- Peg that carries a toy robot's arm and turns with it; 200,000 a year.
- Datum: x outward along the shoulder axis from the robot's middle.
- Arm shell: closes from front and back on a pocket x 49.6 to 52, 17 mm high, 12.1 deep each way, and a 14.2 mm hole beside it. No play in turning.
- Torso: 14.2 mm bearing hole in its side wall, x 44 to 46.
- Rocker, swinging on the peg, x 9.3 to 26.2: bore 5.8 mm up to x = 14.4, then 7.7 widening to 7.9. A washer-head screw 2.6 × 6 with a 9 mm head must hold it on and leave it free.
- Sliding dog, x 26.3 to 33.3: bore about 8 mm, with four slots, 2.28 mm wide at x = 28.3 and 2.37 at x = 33.3. It lifts 0.7 mm outward and must turn with the peg.
- Spring between dog and peg: 13 mm outside, 12.7 long, 21 N.
- Torque: 150 N mm greased, 300 dry.

The peg is arm root, bearing, key shaft and spring seat at once. Moulded in PA6 it is tough enough for an arm that gets pulled about.

A flange of 19 × 17 × 2.4 mm fills the arm's pocket in height and thickness, and ends 2.6 mm short of its floor at front and back; being oblong, it carries the torque without a screw. The 14.1 mm journal beside it runs in the torso. Its inner face, at x = 41, seats the spring.

From there a spindle tapers from 8 to 7.5 mm and steps down to 5.6 for the rocker. The taper of 0.55° lets the part leave its mould. The end stands 0.1 mm beyond the rocker, so the screw's head clamps on the peg and the rocker stays free.

Four keys, 2.4 mm wide and out to radius 5.2 at the journal, taper like the spindle and stop at x = 29.5, which lets the dog lift. At 300 N mm each takes 300/4/4.6 = 16 N over 3.8 × 1.2 mm, or 3.6 MPa.

Journal and spindle are cored from the flange, to keep their walls at 2 to 2.4 mm.

The model, in CadQuery:

```python
"""Shoulder peg. Along z, from the robot's middle."""

import math
import cadquery as cq

PILOT_D = 2.15
SHORT_L = 6
JOURNAL_D = 14
PEG_FLANGE_X = (49.6, 52)
PEG_FLANGE = (19, 17)
COUPLING_X = 25.5
PILOT_HUB_X = 9.3


def tan(degrees):
    return math.tan(math.radians(degrees))


def turned(profile):
    """A round along z from its profile of (radius, z)."""
    return cq.Workplane("XZ").polyline(profile).close().revolve(360, (0, 0), (0, 1))


COUPLING_TOOTH, DOG_T, JOURNAL_X, SPINDLE_D, SPINDLE_TIP = (0.7, 55), 2, 41, 8, (5.6, 14.6)
KEY_W = 2.4
KEY_R = 5.2
PEG_DRAFT = 0.55


def key(size_x, size_y, z0):
    """A bar that narrows like the spindle, from the journal down to z0."""
    plane = cq.Plane(origin=(0, 0, JOURNAL_X), xDir=(1, 0, 0), normal=(0, 0, -1))
    return cq.Workplane(plane).rect(size_x, size_y).extrude(JOURNAL_X - z0, taper=PEG_DRAFT)


def peg_hollow():
    return turned([(0, 18), (1.35, 18), (1.6, JOURNAL_X + 2), (5, JOURNAL_X + 2), (5.15, PEG_FLANGE_X[1] + 1), (0, PEG_FLANGE_X[1] + 1)])


def pilot():
    z0, z1 = PEG_END - 1, PEG_END + SHORT_L + 1
    r = (PILOT_D + 0.05) / 2
    return turned([(0, z0), (r, z0), (r - (z1 - z0) * tan(PEG_DRAFT), z1), (0, z1)])


PEG_END = PILOT_HUB_X - 0.1
DOG_X = COUPLING_X + COUPLING_TOOTH[0] + 0.1
KEY_END = DOG_X + DOG_T + 1.2

(wide, high), (tip_d, step) = PEG_FLANGE, SPINDLE_TIP
x, y, corner = wide / 2, high / 2, 1

# flange, its corners blended by parabolas
flange = (
    cq.Workplane("XY", origin=(0, 0, PEG_FLANGE_X[0]))
    .moveTo(x - corner, -y)
    .bezier([(x, -y), (x, -y + corner)], includeCurrent=True)
    .lineTo(x, y - corner)
    .bezier([(x, y), (x - corner, y)], includeCurrent=True)
    .lineTo(-x + corner, y)
    .bezier([(-x, y), (-x, y - corner)], includeCurrent=True)
    .lineTo(-x, -y + corner)
    .bezier([(-x, -y), (-x + corner, -y)], includeCurrent=True)
    .close()
    .extrude(PEG_FLANGE_X[1] - PEG_FLANGE_X[0])
)

# tip, spindle and journal
journal_r = (JOURNAL_D + 0.1) / 2
shaft = turned([
    (0, PEG_END),
    (tip_d / 2 - (step - PEG_END) * tan(PEG_DRAFT), PEG_END),
    (tip_d / 2, step),
    (SPINDLE_D / 2 - (JOURNAL_X - step) * tan(PEG_DRAFT), step),
    (SPINDLE_D / 2, JOURNAL_X),
    (journal_r - (PEG_FLANGE_X[0] - JOURNAL_X) * tan(PEG_DRAFT), JOURNAL_X),
    (journal_r, PEG_FLANGE_X[0]),
    (0, PEG_FLANGE_X[0]),
])

result = (
    shaft
    .union(flange)
    .union(key(2 * KEY_R, KEY_W, KEY_END))
    .union(key(KEY_W, 2 * KEY_R, KEY_END))
    .cut(peg_hollow())
    .cut(pilot())
)
```
